A resin doser swings by hand over a press. This part is its pivot and floor. Datum: swing axis, top of the fixed bush's flange; x along the feed tube. 150 a year.

- Bush: 40.25 mm bore, 88 mm flange. The fixed boss ends at −29; a 1 mm washer and a DIN 471 clip for 40 mm go beneath.
- Fixed wall around: 133 mm bore, up to height 9.
- Fixed at the rear: an 8 mm stop pin at radius 36, rising 3 mm above the datum; a sprung 3.5 mm ball at radius 50.
- Positions from straight ahead, as a user facing the press sees them (left is clockwise from above): 53.5° right, 35.5° and 53.5° left, 90° left. Ends stopped, all four felt.
- A 6 × 3 mm magnet at (54, 0) faces sensors below.
- On top: a feed block, M4 threads at (42, ±22), and a housing of 132 mm bore resting at height 16.
- A 3.5 mm cable runs through the axis.
- Load: 50 N down, 420 mm out.

Pivot and floor are made in one piece, so the arm's 21 N m crosses no joint between them. The part is turned from aluminium in two chuckings, milled from below and anodised.

The 40 mm pivot runs 36 mm down, with a clip groove that leaves 0.25 mm of end play. Its 24 mm bore passes the cable. The 21 N m tips the table by 0.2°, until the flange's edge and the clip hold it; to bear on both ends of the 28.5 mm bush, the pivot would have to tip 0.5°. The clip takes about 300 N and the flange's edge 350 N, there roughly 10 MPa, low enough for a plastic bush.

The table is 131.9 mm across and 6 mm thick. A rim 3 mm thick rises to 16 mm, to centre and carry the housing.

All swing features are cut in the underside. A slot at radius 36, 8.8 mm wide and 3.5 mm deep, meets the pin at both ends of the 143° travel. Four 3 mm cones at radius 50 catch the ball. The magnet sits flush in its pocket. The block's screws are countersunk, so nothing drags on the flange.

CAD program (CadQuery, mm):

```python
"""Turntable."""

import math
import cadquery as cq

CLEAR = {3: 3.4, 4: 4.5, 5: 5.5, 6: 6.6, 8: 9, 12: 13.5}


def polar(r, angle):
    return cq.Vector(r * math.cos(math.radians(angle)), r * math.sin(math.radians(angle)))


STATION_X = 340
DOSER_Y = 252
PARK, STATION_ANGLE, ASIDE = 35.5, math.degrees(math.atan2(STATION_X, DOSER_Y)), 90  # degrees from straight ahead: PARK and ASIDE to the left, STATION_ANGLE to both sides
PIVOT_D = 40
PIVOT_BORE = 24
BOSS_H = 20
PEDESTAL_FLOOR = 6
BUSH_FLANGE = 3
PIVOT_WASHER = 1
DETENT_R = 50
SWING_STOP_R = 36
SWING_PIN_D = 8
SWING_SLOT_DEPTH = 3.5
TABLE_T = 6
TABLE_D = 132
TABLE_RIM = 16
PIVOT_L = BOSS_H + PEDESTAL_FLOOR + BUSH_FLANGE + PIVOT_WASHER
CLIP_GROOVE_D = 37.5
FEED_SCREWS = [(42, -22), (42, 22)]
MAGNET = (6, 3)
MAGNET_R = 54
CLIP_GROOVE = (CLIP_GROOVE_D, -PIVOT_L - 0.15 - 1.85, -PIVOT_L - 0.15)
TURNTABLE = [
    (PIVOT_BORE / 2, -PIVOT_L - 6),
    (PIVOT_D / 2, -PIVOT_L - 6),
    (PIVOT_D / 2, 0),
    (TABLE_D / 2 - 0.05, 0),
    (TABLE_D / 2 - 0.05, TABLE_RIM),
    (TABLE_D / 2 - 3, TABLE_RIM),
    (TABLE_D / 2 - 3, TABLE_T),
    (PIVOT_BORE / 2, TABLE_T),
]
DETENTS, DETENT_D = [polar(DETENT_R, 180 + a).toTuple()[:2] for a in (-STATION_ANGLE, PARK, STATION_ANGLE, ASIDE)], 3


def swing_slot():
    start, end = 180 - STATION_ANGLE + 0.55, 180 + ASIDE - 0.55
    middle = (start + end) / 2
    half = (SWING_PIN_D + 0.8) / 2
    inner, outer = SWING_STOP_R - half, SWING_STOP_R + half
    end_tip = polar(SWING_STOP_R, end) + polar(half, end + 90)
    start_tip = polar(SWING_STOP_R, start) + polar(half, start - 90)

    def at(v):
        return (v.x, v.y)

    return (
        cq.Workplane("XY")
        .moveTo(*at(polar(outer, start)))
        .threePointArc(at(polar(outer, middle)), at(polar(outer, end)))
        .threePointArc(at(end_tip), at(polar(inner, end)))
        .threePointArc(at(polar(inner, middle)), at(polar(inner, start)))
        .threePointArc(at(start_tip), at(polar(outer, start)))
        .close()
        .extrude(SWING_SLOT_DEPTH)
    )


body = cq.Workplane("XZ").polyline(TURNTABLE).close().revolve(360, (0, 0), (0, 1))
body = body.faces("<Z").edges().chamfer(1)
body = body.edges(cq.selectors.RadiusNthSelector(-1)).chamfer(0.5)
body = body.edges(cq.selectors.RadiusNthSelector(0)).edges(">Z").chamfer(1)

d, low, high = CLIP_GROOVE
groove = cq.Workplane("XY", origin=(0, 0, low)).circle(PIVOT_D).circle(d / 2).extrude(high - low)
detent = cq.Solid.makeCone(DETENT_D / 2, 0, DETENT_D / 2)
detents = cq.Workplane("XY").pushPoints(DETENTS).eachpoint(lambda loc: detent.moved(loc), True)
body = body.cut(groove).cut(swing_slot()).cut(detents)

# screws and magnet go in from the underside of the table
result = (
    body.copyWorkplane(cq.Workplane("XY").workplane(invert=True))
    .pushPoints(FEED_SCREWS)
    .cskHole(CLEAR[4], 9, 90)
    .pushPoints([(MAGNET_R, 0)])
    .hole(MAGNET[0] + 0.1, MAGNET[1])
)
```
